This piston moves the air in a 0.5 to 10 µL pipette. The drive advances it in steps of 0.0125 mm, and each step must displace less than 0.015 µL. Its stroke is 17 mm.

Heights are from the seal's underside, with the piston at the top of its stroke. The PTFE seal is 5 mm high, with a land bored to 0.99 at 1.2 to 1.7 and a countersunk mouth on top. Below it, the air channel narrows from Ø1.9 at 0 to Ø1 at 38 mm down. A plastic piston head drives the piston. Its Ø2.6 shank starts with a thicker catch at 41.8 and runs up to a spring flange at 78.5.

For cleaning, the piston first rises another 0.7 and must still be in the seal's land. Later it is pushed back in by hand. Drag is 0.6 N at most. Vapour, ethanol and a 121 °C autoclave reach it. Quantity: 20,000 a year.

At Ø1 the piston sweeps 0.785 µL per mm, so one step moves 0.0125 × 0.785 = 0.0098 µL. It is also 0.01 larger than the seal's land, which makes the seal.

It is cut from 316 wire, ground to size, polished and passivated. Steel 316 stands the vapour, ethanol and steam, and the polish keeps drag and wear on the PTFE low.

The piston is 75.5 mm long. Its lower end starts 1.5 mm below the seal's underside, so after the 0.7 mm rise the full diameter still reaches 1 mm below the land. The last millimetre tapers to Ø0.6 and finds the seal's mouth without scraping the land.

The upper 32 mm lie inside the piston head, which is moulded round them. A Ø0.7 groove, 2 mm long, locks the two together, and the steel stiffens the thin shank. The free 43 mm would buckle at about π² × 193,000 × 0.049 / 43.3² = 50 N, far above the 0.6 N of drag.

CAD program (FreeCAD, mm):

```python
"""Piston. Its lower end is at z = 0, which is 1.5 below the seal's underside at the top of the stroke."""

import FreeCAD as App
import Part
from FreeCAD import Vector

PISTON_D = 1
PISTON_L = 75.5
PISTON_POINT = (0.6, 1)
PISTON_GROOVE = (0.7, 70, 72)


def turned(*outline):
    """An outline of (radius, z), revolved about Z."""
    points = [Vector(radius, 0, z) for radius, z in outline]
    face = Part.Face(Part.makePolygon(points + points[:1]))
    return face.revolve(Vector(0, 0, 0), Vector(0, 0, 1), 360)


r, (point, taper), (groove, low, high) = PISTON_D / 2, PISTON_POINT, PISTON_GROOVE

result = turned((0, 0), (point / 2, 0), (r, taper), (r, low), (groove / 2, low), (groove / 2, high), (r, high), (r, PISTON_L), (0, PISTON_L))
Part.show(result)
```
